Background: a cabinet on a truck's leg is braced by an upright steel plate. The plate's front end needs holding down on the leg.

x runs from the truck's centreline, y rearward from the cabinet's front.
- The leg's top is flat steel, with an M10 thread at (805, -368).
- The brace's plate stands with its inner face at x = 852. Its lower edge lies 1 mm above the leg, from y = -298 to -134.
- Covers on the leg end at x = 780 beside this place, and at y = -402 ahead of it. A deck begins at y = -130.
- When the truck starts or stops hard, the plate lifts with up to 770 N.
- The brace must come off with the cabinet.
- It stands where people may brush against it, in a dry hall. Yearly need: 24.

A flat plate does this: it is welded to the brace along one edge and held down by one screw, so the brace can be taken off. I use 6 mm S235, laser-cut.

The foot is 68 mm wide, from x = 784 to 852, which leaves 4 mm to the side cover. It runs from y = -396 to -206. That clears the front cover by 6 mm and overlaps the brace's plate by 92 mm for the weld.

The 11 mm hole lies 70 mm ahead of the weld's end, so the free part bends. With 770 N lifting, the stress there is 6 × 770 × 70 / (68 × 6²) = 132 MPa. The screw's offset from the welded edge adds some twist, for which the steel's yield of 235 MPa leaves room. The two front corners are rounded to 14 mm because they are exposed.

The part in build123d (millimetres):

```python
"""Gusset foot."""

from build123d import *

CLEAR = {3: 3.4, 4: 4.5, 5: 5.5, 6: 6.6, 8: 9, 10: 11, 12: 13.5, 16: 17.5, 20: 22}
LEG_OUT = 860
GUSSET_T = 8
STRAP_T = 6
STRAP_END_R = 14
GUSSET_W = 68
GUSSET_END = -396
GUSSET_FOOT = 190
GUSSET_SCREW_X = 805
GUSSET_SCREW_Y = (-55, -368)
GUSSET_X = LEG_OUT - GUSSET_T - GUSSET_W / 2
CUT = Mode.SUBTRACT


def span(x0, x1, y0, y1, radius=0, mode=Mode.ADD):
    """A rectangle between its edges."""
    with Locations(((x0 + x1) / 2, (y0 + y1) / 2)):
        if radius:
            RectangleRounded(abs(x1 - x0), abs(y1 - y0), radius, mode=mode)
        else:
            Rectangle(abs(x1 - x0), abs(y1 - y0), mode=mode)


def holes(diameter, spots):
    with Locations(*spots):
        Circle(diameter / 2, mode=CUT)


with BuildPart() as foot:
    with BuildSketch() as shape:
        span(GUSSET_X - GUSSET_W / 2, GUSSET_X + GUSSET_W / 2, GUSSET_END, GUSSET_END + GUSSET_FOOT)
        fillet(shape.vertices().group_by(Axis.Y)[0], STRAP_END_R)
        holes(CLEAR[10], [(GUSSET_SCREW_X, GUSSET_SCREW_Y[1])])
    extrude(amount=STRAP_T)

result = foot.part
```
